- Holds a webcam above a robot gripper, so that it looks down at the fingertips.
- Datum: middle of the gripper bar's top face; x across, y up, z forward; mm.
- Bar: flat top, 24 long in z with its edges rounded 1.5. Pilot holes for 2.2 mm screws at x ±25, z 0.
- Webcam: its folded clip, 40 wide, sits at y 26 with a 1/4-20 thread, 8 deep, at x = z = 0. Camera and clip weigh 120 g.
- Fingers slide past in front of z 12.
- The gripper turns and stops quickly, at any angle.
- Yearly need: 200.

The load is only 120 g, but it sits high and shakes, so the stand needs a wide foot more than thick walls. It is printed in PA12.

The foot is 72 mm wide and 5 mm high, with sloping ends, and takes a screw at each side of the tower. It is 22 mm long, which keeps it behind the fingers. The tower narrows from 38 to 34 mm, just inside the clip's width.

The tripod screw has to come from below, so the tower is hollow: a 28 x 17 mm pocket, open at the bottom, under a 4 mm roof. A 9.5 mm long screw then has 5.5 mm in the clip's thread and can't reach its end. Webcam and stand are joined first, and then go on the bar together.

CAD program (CadQuery, mm):

```python
"""Camera stand. A flange with sloping ends on the bar.

The brief's datum, the middle of the bar's top face, lies at (0, 20, 85) here; the axes point the same ways.
"""

import cadquery as cq

SIDES = (1, -1)
BAR_D = 40
CLIP_W = 40
CLIP_Y = (46, 64)
STAND_W, STAND_FLANGE = 72, 5
STAND_Z, STAND_SCREWS = 85, 25


def both_sides(half):
    """The corners of a symmetric outline from those on its +x side."""
    return [*half, *((-x, y) for x, y in reversed(half))]


floor, top = BAR_D / 2, CLIP_Y[0]
shoulder = floor + STAND_FLANGE

stand = (
    cq.Workplane("XY", origin=(0, 0, STAND_Z))
    .polyline(both_sides([
        (STAND_W / 2, floor),
        (STAND_W / 2, floor + 1),
        (STAND_W / 2 + 1 - STAND_FLANGE, shoulder),
        (CLIP_W / 2 - 1, shoulder),
        (CLIP_W / 2 - 3, top),
    ]))
    .close()
    .extrude(22 / 2, both=True)
)
stand = (
    stand.edges("|Z")
    .filter(lambda e: abs(e.Center().y - shoulder) < 0.01 and abs(e.Center().x) < CLIP_W / 2)
    .fillet(2)
)
stand = (
    stand.edges("|Z")
    .filter(lambda e: abs(e.Center().y - shoulder) < 0.01 and abs(e.Center().x) > STAND_W / 2 - STAND_FLANGE)
    .fillet(1)
)

pocket = (
    cq.Workplane("XZ", origin=(0, floor, STAND_Z))
    .rect(CLIP_W - 12, 17)
    .extrude(-(top - 4 - floor))
    .edges("|Y")
    .fillet(3)
)
top_hole = cq.Workplane("XZ", origin=(0, top, STAND_Z)).circle(6.8 / 2).extrude(4)
screw_holes = (
    cq.Workplane("XZ", origin=(0, floor, STAND_Z))
    .pushPoints([(side * STAND_SCREWS, 0) for side in SIDES])
    .circle(2.5 / 2)
    .extrude(-STAND_FLANGE)
)

result = stand.cut(pocket).cut(top_hole).cut(screw_holes)
```
